Air and dirt pass from a floating brush deck into a fixed bulkhead, and we need the flexible duct between them. It belongs to a robot vacuum.

Distances are behind the robot's centre, heights above the floor. The passage is a trapezium, 42 mm wide at height 21.5 and 60 wide at 36.5, with 4 mm corners. The deck's wall has exactly this opening; it is 1.8 thick, rear face at 62.5. The bulkhead lies from 79.8 to 82.0, and its opening is 4.4 mm larger all round. From behind, a foam gasket on the removable dust box presses on a band 3 to 5.6 mm outside the trapezium, and should find its face at 82.7.

The deck sinks up to 8.7 mm at this end and must do so by its own small weight. Suction reaches 2,700 Pa; grit and hair pass all day. Fitting is from behind, through the bulkhead. Quantity: 150,000 a year.

Only 17 mm separates the two walls, yet one end has to move 8.7 mm sideways with hardly any force. A plain soft tube that short would hold the deck up.

I use a bellows with four folds, each about 4 mm deep, and a wall of 0.55 mm. The folds lay some 42 mm of wall into 14 mm of length, so the movement bends them and barely stretches anything. Their corners also stiffen the thin wall against suction.

Inside, the folds are four grooves, 1.8 mm wide at the mouth and about 4 deep, and grit and hair will settle in them. Packed full, they no longer bend freely, and the deck may hang up. With the dust box out, they all lie within 20 mm of the bulkhead's rear face, so the robot's manual must have them brushed out whenever the box is cleaned.

Silicone stays soft and can be stripped off the mandrel that forms the folds; the part is pressed in a rubber mould.

At the deck, two lips 1.4 mm high stand 2.2 mm apart and clip over the wall. At the bulkhead a cuff fills the opening with 0.1 mm of squeeze, and a flange 0.6 mm thick lies against the rear face as the gasket's seat. The folds stand 4.2 mm proud, just under the opening's 4.4, so the whole bellows passes through from behind.

The model, in build123d:

```python
"""Throat. A bellows of soft silicone. Its cuff sits in the bulkhead, two lips grip the deck's wall, and four folds let the deck float."""

from build123d import *

THIN = 1.8  # wall of the brush deck
FUNNEL_REAR = -62.5
THROAT, THROAT_R = [(-21, 21.5), (21, 21.5), (30, 36.5), (-30, 36.5)], 4
BAY_FRONT = -81.8
REAR = Plane.XZ
CUT = Mode.SUBTRACT


def outline(points, r=0):
    with BuildSketch() as sketch:
        Polygon(*points, align=None)
        if r:
            fillet(sketch.vertices(), r)
    return sketch.sketch


def straight(sketch, start, end, on=Plane.XY, mode=Mode.ADD):
    extrude(on.offset(start) * sketch, abs(end - start), dir=on.z_dir * (1 if end > start else -1), mode=mode)


def throat_outline(grow=0):
    with BuildSketch() as sketch:
        add(outline(THROAT, THROAT_R))
        if grow:
            offset(amount=grow)
    return sketch.sketch


THROAT_FLANGE, THROAT_FACE, THROAT_WALL, THROAT_SEAL = 82.1, 82.7, 0.55, (5.6, 3)
THROAT_FOLD, FOLDS, FOLD_PITCH, FOLD_FLANK, THROAT_LIP = 4.4, 4, 3.6, 0.6, 1.4


def throat_body(rows):
    """A body along the throat through rows of (distance behind the centre, growth of its outline)."""
    with BuildPart() as body:
        for (start, a), (end, b) in zip(rows, rows[1:]):
            if a == b:
                straight(throat_outline(a), start, end, REAR)
            elif start != end:
                loft([REAR.offset(start) * throat_outline(a), REAR.offset(end) * throat_outline(b)], ruled=True)
    return body.part


def throat_folds(inset):
    """The rows of the bellows' outside, or of its inside, from the deck to the bulkhead."""
    root, crest, rows = 0.1 - inset, THROAT_FOLD - 0.2 - inset, []
    for k in range(FOLDS):
        start, end = -FUNNEL_REAR + 2 + k * FOLD_PITCH + inset, -FUNNEL_REAR + 1.3 + (k + 1) * FOLD_PITCH - inset
        rows += [(start, root), (start + FOLD_FLANK, crest), (end - FOLD_FLANK, crest), (end, root)]
    return rows


def throat_outside():
    wall, cuff = (-FUNNEL_REAR - THIN - 0.3, -FUNNEL_REAR + 0.1), -BAY_FRONT - 3.2
    lips = [(wall[0] - 1, 0.1), (wall[0] - 0.5, THROAT_LIP), (wall[0], THROAT_LIP), (wall[0], 0.1), (wall[1], 0.1), (wall[1], THROAT_LIP), (wall[1] + 0.8, THROAT_LIP), (wall[1] + 0.8, 0.1)]
    return throat_body([*lips, *throat_folds(0), (cuff, 0.1), (cuff + FOLD_FLANK, THROAT_FOLD + 0.1), (THROAT_FLANGE, THROAT_FOLD + 0.1), (THROAT_FLANGE, THROAT_SEAL[0]), (THROAT_FACE, THROAT_SEAL[0])])


def throat_inside():
    bore, cuff = 0.1 - THROAT_WALL, -BAY_FRONT - 3.2 + THROAT_WALL
    return throat_body([(-FUNNEL_REAR - THIN - 1.3, bore), *throat_folds(THROAT_WALL), (cuff, bore), (cuff + FOLD_FLANK, THROAT_SEAL[1]), (THROAT_FACE, THROAT_SEAL[1])])


with BuildPart() as throat:
    add(throat_outside())
    add(throat_inside(), mode=CUT)

result = throat.part
```
